An energy chain runs back over itself in a steel channel. Past its fixed end there is no lower run for the upper run to lie on, so something has to carry it along each wall of the channel.

The channel sections follow one another every 1,176 mm, with inside walls 156 mm apart and at least 74 mm high above the floor. The chain is 150 mm wide. Along both lower edges it has a rebate 13 mm wide and 4 mm deep. Its middle must run 56 mm above the channel's floor, so the rebates ride at 60 mm. It can wander 3 mm to either side.

Chain and cables weigh about 60 N a metre, shared by both sides, and pass at 930 mm/s. Grinding dust gets in. One piece per wall and section, two sections per machine, 200 machines a year.

The chain needs a narrow ledge at 60 mm and nothing in its middle. A folded angle gives that: a 25 mm leg against the wall and a 12 mm lip on top, in 2 mm DC01.

The lip's width follows from the rebate. With the chain centred, the rebate's step is 62 mm from the middle and the lip ends at 66, so 4 mm is free. If the chain wanders 3 mm, 1 mm is left on one side, and on the other the lip still reaches 6 mm under the chain's edge.

The load is only 30 N a metre on each lip, so thickness is a matter of handling and welding. The tall leg gives room for spot welds to the channel's wall, with no screw heads in the chain's way.

Each piece is 0.4 mm shorter than the sections' pitch, so neighbours don't collide. Turned end for end, the same angle fits the opposite wall. It is laser-cut, folded once, and powder-coated with the channel after welding.

CAD program (OpenSCAD, mm):

```openscad
// Chain glide, as it lies on the channel's wall at +y; z = 0 is the underside of the channel's floor, which is 3 thick.

$fn = 96;

COVER_GAP = 0.4;
CHAIN_WIDTH = 150;
CHAIN_HEIGHT = 56;
GLIDE_T = 3;
CHAIN_PLAY = 3;
CHAIN_TROUGH_LENGTH = 1176;
GLIDE_ANGLE = [12, 25, 2];
CHAIN_REBATE = [13, 4];
CHAIN_TROUGH_HALF = CHAIN_WIDTH / 2 + CHAIN_PLAY + GLIDE_T;
length = CHAIN_TROUGH_LENGTH;

lip = GLIDE_ANGLE[0];
leg = GLIDE_ANGLE[1];
t = GLIDE_ANGLE[2];
wall = CHAIN_TROUGH_HALF - GLIDE_T;
top = GLIDE_T + CHAIN_HEIGHT + CHAIN_REBATE[1];

function arc(centre, radius, from, to, steps = $fn / 4) =
    [for (i = [0 : steps])
        let (a = from + (to - from) * i / steps)
        centre + radius * [cos(a), sin(a)]];

// The section of the bent sheet in (y, z); the inside radius is one thickness.
module section() {
    bend = [wall - 2 * t, top - 2 * t];
    polygon(concat(
        [[wall, top - leg]],
        arc(bend, 2 * t, 0, 90),
        [[wall - lip, top], [wall - lip, top - t]],
        arc(bend, t, 90, 0),
        [[wall - t, top - leg]]
    ));
}

rotate([90, 0, 90])
    linear_extrude(height = length - COVER_GAP, center = true)
        section();
```
